- One wall of a square chute, 50 inside, through which 42.7 balls fall one at a time. It also carries the release gearbox. One a year.
- Datum: chute axis at the deck's top; y toward the back, z up. The wall's inner face is 25 from the axis.
- Deck: slot for a 20 wide tab at y 0. A hopper sits on the rim at z 184.
- Front and back walls, 3 thick, meet it at y −25 and 25.
- Rotor: 3 thick, radius 45, in the plane y 0; its axis is 39 from the chute's and at z 128.
- Its crank pin, at radius 20, fills y −13 to 5.5. An 80 long link, 8 wide with 13 wide eyes, hangs from it; its lower end slides up and down, 39 from the chute's axis.
- Gearbox: 68 g, 0.4 N·m; foot 11 from the rotor's axis, M3 holes at y 32.5 and 71.5, z 149.
- A plate slides 0.3 off the outer face, from y −25 to 25.

The gearbox's foot is 11 from the rotor's axis, and so is this wall's outer face: 39 − 25 − 3. So I let the wall run on past the chute and carry the gearbox itself. One laser-cut plate of 3 mm acrylic then fixes rotor and chute to each other.

The extension reaches y 78, from z 115 up to the rim. The rotor enters through a slot 5 wide and 90 high. The crank pin swings to 19 from the chute's axis, right through the wall, so a window from y −14 to 7 and z 67 to 155 lets pin and link pass. In front of it 11 of sheet remains, behind it 21.

With a plate sliding 0.3 away, no screw head may stand on the outer face beside the chute. The joints are therefore tabs and cement: one tab into the deck, two into the front wall, and two slots for the back wall's tabs, with 0.2 play.

CAD program (FreeCAD, mm):

```python
"""Chute right.

Drawn flat: x is the brief's y - 60, y is the brief's z + 35 (height above the ground),
and z runs outward from the chute, with 0 at the middle of the sheet.
"""

import FreeCAD as App
import Part
from FreeCAD import Vector

SHEET, THIN = 3, 2  # frame; hopper, scoops and flanges
M3_CLEAR = 3.4
TAB, TAB_PLAY = 20, 0.2
DECK = 35  # top of the floor plate above the ground
HOLDER_X = -21
LUG_Y = 19.5
OUTLET, OUTLET_Y, OUTLET_Z = 50, -60, 221  # passes a 42.7 golf ball
CHUTE_TOP = OUTLET_Z - THIN
CHUTE_TABS = (65, 205)
CHUTE_FRONT, CHUTE_BACK = OUTLET_Y - OUTLET / 2, OUTLET_Y + OUTLET / 2
ROTOR_Z = 163
RELEASE_Y = -8
ROTOR_R = 45
ROTOR_SLOT = 5
FLAG_Y, FLAG_Z = 18, 150  # the right chute plate runs on to carry the gearbox
CRANK_WINDOW = (-74, -53), (102, 190)  # in the right chute plate


def holes(points, d=M3_CLEAR):
    return [Part.makeCylinder(d / 2, SHEET, Vector(x, y, -SHEET / 2)) for x, y in points]


def span(across, up):
    """A block of the sheet between two values each way."""
    return Part.makeBox(across[1] - across[0], up[1] - up[0], SHEET, Vector(across[0], up[0], -SHEET / 2))


def around(middle, size):
    return middle - size / 2, middle + size / 2


def pair(middle, spread):
    return middle - spread, middle + spread


plate = span((CHUTE_FRONT, CHUTE_BACK + SHEET), (DECK, CHUTE_TOP))
tabs = [span(around(OUTLET_Y, TAB), (DECK - SHEET, DECK))]
flag = span((CHUTE_BACK, FLAG_Y), (FLAG_Z, CHUTE_TOP))

cuts = [
    span(around(OUTLET_Y, ROTOR_SLOT), pair(ROTOR_Z, ROTOR_R)),
    span(*CRANK_WINDOW),
]
cuts += holes([(y, ROTOR_Z - HOLDER_X) for y in pair(RELEASE_Y, LUG_Y)])

for z in CHUTE_TABS:
    tabs.append(span((CHUTE_FRONT - SHEET, CHUTE_FRONT), around(z, TAB)))
    cuts.append(span((CHUTE_BACK, CHUTE_BACK + SHEET + TAB_PLAY), around(z, TAB + TAB_PLAY)))

plate = plate.multiFuse([flag] + tabs).removeSplitter()
for tool in cuts:
    plate = plate.cut(tool)

result = plate.removeSplitter()
Part.show(result)
```
